Half of a robot track's channel needs a floor on which a cable chain can lie and roll. The channel is 630 wide between its beams, but from 92 above the ties a rack and its seat narrow it to 581, so the floor slides in from the end before the end plate is fitted. Measured from the track's middle, steel ties with M6 threads cross it at 0, 550, 1,100, 1,650, 2,200 and 2,750, and the end plate begins at 2,980; another floor covers the other half. Across from the centreline, the threads for the floor are at ±255, 25 beyond the ties at 0, 550, 1,650 and 2,750. Chain guides are screwed through it at 61 and -201 on the ties at 550, 1,100, 2,200 and 2,750, and the chain's fixed end at -135 and -5, 25 from the middle. Two 5 mm switch leads drop through a grommet for a 20 mm hole at 220 across, 2,440 along. Chips and dust fall on it. One is needed per track, 60 a year.

A flat sheet does this, since the ties hold it every 550. I use S235, 3 mm thick; between two ties it sags about 0.6 mm under its own weight, which a rolling chain does not notice.

It is 616 wide, leaving 7 on each side so that it goes in freely between welded beams. At 2,976 long it starts 1 mm from the track's middle, where it shares a tie with the other floor, and ends 3 mm short of the end plate. The 18 screw holes are 10 mm for M6, because they must meet threads in ties that were welded in place. Over 2,750 a welded tie can stand 1 mm or more off; 7 mm holes would leave a screw only 0.5 each way, and 10 leaves 2. Washers 18 across go under the eight screws at ±255 and under the guides' eight, whose heads, 10.5 across, would otherwise press the guides' 2 mm feet into the holes; the chain's end, 8 thick, covers the other two. One 20 mm hole takes the grommet. The sheet is laser cut, its edges are broken by 0.3 where hands and cables pass, and it is powder coated.

The model, in FreeCAD:

```python
"""Chain floor. x = 0 is the track's centreline, y = 3000 its middle, and z = 0 the sheet's underside."""

import FreeCAD as App
import Part
from FreeCAD import Vector

LENGTH = 6000
END_T = 20
MID = LENGTH / 2
STATIONS, STATION_PITCH = 6, 1100
STATION_Y = [MID + (k - (STATIONS - 1) / 2) * STATION_PITCH for k in range(STATIONS)]
MEMBER_Y = [STATION_Y[0] + k * STATION_PITCH / 2 for k in range(2 * STATIONS - 1)]
JOINT_GAP = 2
FLOOR_T = 3
FLOOR_W = 616
FLOOR_SCREW_X = 255
FLOOR_SCREW_OFF = 25
FLOOR_L = MID - END_T - 2 * JOINT_GAP
CHAIN_X = -70
CHAIN_FIXED_Y = MID + FLOOR_SCREW_OFF
CHAIN_SCREWS = 130
GUIDE_GAP = 220
GUIDE_SCREW = 21
GROMMET_X, GROMMET_Y, GROMMET_HOLE = 220, 560, 20
SHEET_HOLE = 10  # M6 into ties welded in place; washers 18 across cover all but the two under the chain's end
EDGE_BREAK = 0.3  # brushed onto the cut edges of what is too long to tumble


def row(count, pitch):
    return [(k - (count - 1) / 2) * pitch for k in range(count)]


GUIDE_HOLES_X = row(2, GUIDE_GAP + 2 * GUIDE_SCREW)
FLOOR_SCREWS = [(x, MID + abs(MEMBER_Y[k] - MID) + FLOOR_SCREW_OFF) for k in (0, 2, 4, 5) for x in row(2, 2 * FLOOR_SCREW_X)]
GUIDE_SCREWS = [(CHAIN_X + x, MEMBER_Y[k]) for k in (6, 7, 9, 10) for x in GUIDE_HOLES_X]
CHAIN_FIXED_SCREWS = [(CHAIN_X + x, CHAIN_FIXED_Y) for x in row(2, CHAIN_SCREWS)]


def holes(d, start, end, at):
    return [Part.makeCylinder(d / 2, end - start, Vector(x, y, start)) for x, y in at]


screws = GUIDE_SCREWS + CHAIN_FIXED_SCREWS

floor = Part.makeBox(FLOOR_W, FLOOR_L, FLOOR_T, Vector(-FLOOR_W / 2, MID + JOINT_GAP / 2, 0))
floor = floor.makeFillet(3, [e for e in floor.Edges if e.Length < 10])  # the upright corners
floor = floor.makeChamfer(EDGE_BREAK, [e for e in floor.Edges if e.Length > 10])  # runs on round the corners

cutters = holes(SHEET_HOLE, -1, FLOOR_T + 1, FLOOR_SCREWS + screws)
cutters += holes(GROMMET_HOLE, -1, FLOOR_T + 1, [(GROMMET_X, LENGTH - GROMMET_Y)])
floor = floor.cut(Part.makeCompound(cutters))

result = floor
Part.show(result)
```
